Close the top of a hand pipette's handle removably, guide the plunger button and stop the tip ejector; 30,000 a year, autoclaved at 121 °C. The part stands on the frame's deck (z = 0) in a slot-shaped handle opening, 18.85 x 29.05 mm, whose front arc is centred on the plunger axis; this widens 0.5° a side to a round seat 22.4 mm across at z = 34.2, and from y = -3 the handle's top rises backward at 12°. The 14.3 mm button's lower end slides between z = 17.7 and 37.1, the ejector's 7.2 x 5.2 mm stem runs at y = 13.3 and its pad lands on that slope with 25 N, screw heads 1.8 mm high stand at (±4.5, 15.8) and (4.6, 10), and the deck's sides have notches from y = 3.2 to 7.1, reaching 8.1 under a 1 mm ledge.

The ejector's 25 N goes to the deck through a skirt 1 mm thick at its foot, and to the handle under the dome's rim. It is injection moulded in PP-GF30, which bears the autoclave; the skirt follows the handle's taper 0.1 mm clear, and narrows upward inside to free the core. The 2 mm roof lies in the 12° slope, so the pad lands flat. A 22.1 mm dome gives the button's bore its length: at 14.54 mm it leaves at least 0.12 mm, and it still holds 3.6 mm of the button at its highest.

Two arms, 2.8 mm wide, are slit free of the skirt and reach into the deck's notches. Their barbs bend 0.7 mm over 16.6 mm to pass the ledges: 1.5 x 2.8 x 0.7 / 16.6² = 1.1% strain. The barbs' backs slope, so a firm pull frees the head. At the rear the skirt ends at z = 2.3, above the screw heads.

CAD program (build123d, mm):

```python
"""Head. Its z = 0 is the top of the deck; names that end in _z, and the z of room(), count from the pipette tip's orifice, 238.3 mm below."""

from math import radians, tan
from build123d import *

draft = 0.5
lean = tan(radians(draft))
play = 0.1
gate_room = 0.6
flank = 0.7  # rise of a barb's back in a millimetre, so that the head pulls off
foot = (Align.CENTER, Align.CENTER, Align.MIN)
handle_z = 176.5
handle_h = 96
slope = 12
seam_z = handle_z + handle_h
slope_y = -3
room_r = 9.15
room_len = 10.2
floor_z = 206.5
deck_z = 235.3
deck_t = 3
catch_y, catch_w, catch_len, catch_drop, catch, head_gate_up = 7, 2.8, 15, 1, 0.7, 3.2
button_r = 7.15
head_r = 11.05
head_h = 6.5
head_z = deck_z + deck_t
wire_y = 13.3
stem = (7, 5)


def profile(points, base=0):
    """Half section through (radius, height) points; a third number rounds that corner."""
    with BuildSketch(Plane.XZ) as half:
        Polygon(*[(r, z - base) for r, z, *_ in points], align=None)
        for r, z, radius in (p for p in points if len(p) == 3):
            fillet(half.vertices().sort_by_distance((r, z - base))[0], radius)
    return half.sketch


def level(z, base=0):
    return Plane.XY.offset(z - base)


def sloping(z):
    """A plane that rises backward from height z, as the handle's top does."""
    return Plane(Pos(0, slope_y, z) * Rot(slope, 0, 0))


def room(z, base, inset=0):
    """Outline of the handle's inside at height z."""
    with BuildSketch(level(z, base)) as outline, Locations((0, room_len / 2)):
        SlotCenterToCenter(room_len, 2 * (room_r + (z - floor_z) * lean - inset), rotation=90)
    return outline.sketch


def head_hollow():
    with BuildPart() as hollow:
        extrude(room(deck_z, head_z, play + 1), seam_z + 10 - deck_z, taper=draft)
        split(bisect_by=sloping(seam_z - head_z).offset(-2), keep=Keep.BOTTOM)
    return hollow.part


seam, top = seam_z - head_z, sloping(seam_z - head_z)
bore, arm, barb = button_r + 0.12, catch_y - catch_w, catch_y + play + catch
with BuildPart() as head:
    extrude(room(seam_z + 10, head_z, play), deck_z - seam_z - 10, taper=draft)
    split(bisect_by=top, keep=Keep.BOTTOM)
    revolve(profile([(0, seam - 3), (9, seam - 3), (9, seam), (head_r, seam), (10.5, seam + 4.4, 5), (7.6, seam + head_h), (0, seam + head_h)]))
    add(head_hollow(), mode=Mode.SUBTRACT)
    with Locations((0, 0, seam - 6)):
        Cone(bore + 13 * lean, bore, 13, align=foot, mode=Mode.SUBTRACT)
    with BuildSketch(level(seam - 2)), Locations((0, wire_y)):
        SlotOverall(stem[0] + 0.5, stem[1] + 0.5)
    extrude(amount=10, taper=draft, mode=Mode.SUBTRACT)
    with Locations((0, head.part.bounding_box().max.Y, seam + head_gate_up)):  # pocket that sinks the gate
        Box(2 * room_r, 2 * gate_room, 1.8, mode=Mode.SUBTRACT)
    # The skirt stands on the frame and clears its screws; an arm on each side snaps in, and pulls out again
    with BuildSketch(Plane.YZ):
        Polygon((-12, 0), (arm - 1, 0), (arm - 1, catch_len), (arm, catch_len), (arm, -deck_t), (catch_y - play, -deck_t),
                (barb, -catch_drop - catch), (barb, -catch_drop - catch * flank), (catch_y, play * flank - catch_drop), (catch_y, catch_len),
                (catch_y + 1, catch_len), (catch_y + 1, 0), (12.8, 0), (12.8, 2.3), (22, 2.3), (22, -5), (-12, -5), align=None)
    extrude(amount=12, both=True, mode=Mode.SUBTRACT)

result = head.part
```
